The vehicle stands on two upright side plates; design the starboard one. Positions are (forward, up) from the hull's axis, whose radius is 100. The plate's inner face is 63 off the centreline.
- M8 rod studs at (215, −167), (0, −222) and (−189, −167) stand out 29, for plate, 2 mm washer and 9 mm nut.
- M5 saddle screws at (±120, −91).
- A 6 mm peg enters the inner face by 10 at (213, −200) and pushes with 300 N.
- Trim plates 60 × 18 at (±172, −115) on the inner face, each on two M4 screws 36 apart that are often undone.
- A propeller duct needs the room above −153, within 45 of the middle.

The gripper hangs to −224 and should clear the deck by 25. The vehicle weighs 22 kg and must float, so weight in water counts. Ropes and hands meet the edges. 60 a year.

HDPE just floats, slides over rock and does not corrode, so the plate costs no buoyancy. It is routed from 15 mm sheet, which leaves room for washer and nut on the 29 mm studs.

The sole lies at −260, 36 below the gripper, and curves up at both ends. The top edge dips to −170 in the middle to pass under the duct, and rises in two ears to the saddle screws. Nine windows open the plate to water flowing across it and leave ribs between the rails. The lower rail is 26 high.

The peg's blind hole is 10.5 deep; 300 N on 6 × 10 is 5 MPa, which HDPE bears. The trim screws would soon wear out threads in plastic, so their holes are sized for short metal inserts and stay blind. The top rail is 21 high there, enough for an 18 mm plate. Outline and windows are rounded by 3 on both faces for ropes and hands.

The part in CadQuery (millimetres):

```python
"""Starboard skid: x is forward from the middle, y up from the hull's axis, z outboard from the plate's inner face."""

import math
import cadquery as cq

SIDES = (-1, 1)
CLEAR = {2: 2.4, 3: 3.4, 4: 4.5, 5: 5.5, 6: 6.6, 8: 9}
INSERTS = {4: (8, 12), 5: (9, 14), 6: (11, 15)}  # self-tapping thread inserts for soft plastics: outside and length
SHORT_INSERT = 8  # the length of those in the skids

AXIS_HEIGHT = 260
SKID_T = 15
SKID_EDGE = 3
FRONT_ROD = (215, -167)
OTHER_RODS = [(0, -222), (-189, -167)]
SADDLE_X = 120
SKID_SCREW_Z = -91
LEVER = 33
LEVER_T = 12
PEG = (6, 22)
SKID_TOP = [(26, -170, 30), (56, -146, 40), (68, -113, 12), (80, -104, 12), (106, -104, 5), (108, -79, 6), (136, -79, 6), (138, -104, 5), (200, -104, 25)]
SKID_OUTLINE = [*SKID_TOP, (230, -124, 20), (240, -168, 25), (214, -218, 25), (186, -241, 25), (136, -AXIS_HEIGHT, 25),
                (-190, -AXIS_HEIGHT, 60), (-232, -240, 40), (-246, -200, 60), (-246, -160, 60), (-232, -124, 40), *[(-x, z, r) for x, z, r in SKID_TOP[::-1]]]
SKID_TRUSS = [[(119, -126, 4), (131, -126, 4), (139, -233, 4), (63, -233, 4)],
              [(84, -126, 4), (101, -126, 4), (59, -208, 4), (60, -170, 10), (72, -152, 10)],
              [(17, -188, 4), (36, -180, 4), (40, -234, 4), (19, -234, 4)]]
SKID_WINDOWS = [*SKID_TRUSS, *[[(-x, z, r) for x, z, r in window] for window in SKID_TRUSS],
                [(153, -125, 4), (199, -125, 4), (160, -207, 4)],
                [(163, -230, 4), (205, -138, 3.2), (212, -141, 3.2), (199, -174, 12), (211, -186, 4), (192, -212, 20)],
                [(-153, -125, 4), (-193, -125, 4), (-158, -192, 4)]]
PITCH_SCREW_X = 18
PITCH_AT = (172, -115)
GRIPPER_DIP = 3


def rounded(plan, points):
    """Draws a closed wire through corners (x, y, radius)."""
    for i, (x, y, radius) in enumerate(points):
        at = cq.Vector(x, y)
        before, after = points[i - 1], points[(i + 1) % len(points)]
        a, b = ((cq.Vector(*p[:2]) - at).normalized() for p in (before, after))
        half = a.getAngle(b) / 2
        reach = radius / math.tan(half)
        start, end = at + a * reach, at + b * reach
        middle = at + (a + b).normalized() * (radius / math.sin(half) - radius)
        plan = plan.lineTo(start.x, start.y) if i else plan.moveTo(start.x, start.y)
        plan = plan.threePointArc((middle.x, middle.y), (end.x, end.y))
    return plan.close()


def drilled(x, y, d, depth):
    """The room of a blind hole from the inner face; depth is that of the full diameter."""
    return (
        cq.Workplane("XZ")
        .polyline([(0, 0), (d / 2, 0), (d / 2, depth), (0, depth + 0.3 * d)])
        .close()
        .revolve(360, (0, 0), (0, 1))
        .translate((x, y, 0))
    )


def make_starboard_skid():
    plan = cq.Workplane("XY")
    for points in [SKID_OUTLINE, *SKID_WINDOWS]:
        plan = rounded(plan, points)
    part = plan.extrude(SKID_T).faces("|Z").edges().fillet(SKID_EDGE)

    part = (
        part.faces(">Z").workplane(origin=(0, 0, SKID_T))
        .pushPoints([FRONT_ROD, *OTHER_RODS]).hole(CLEAR[8])
        .pushPoints([(side * SADDLE_X, SKID_SCREW_Z) for side in SIDES]).hole(CLEAR[5])
    )

    peg_angle = math.radians(-90 - GRIPPER_DIP)
    part = part.cut(drilled(FRONT_ROD[0] + LEVER * math.cos(peg_angle), FRONT_ROD[1] + LEVER * math.sin(peg_angle),
                            PEG[0] + 0.1, PEG[1] - LEVER_T + 0.5))

    pilot = round(0.8 * INSERTS[4][0], 1)
    for end in SIDES:
        for side in SIDES:
            part = part.cut(drilled(end * PITCH_AT[0] + side * PITCH_SCREW_X, PITCH_AT[1], pilot, SHORT_INSERT + 3))
    return part


result = make_starboard_skid()
```
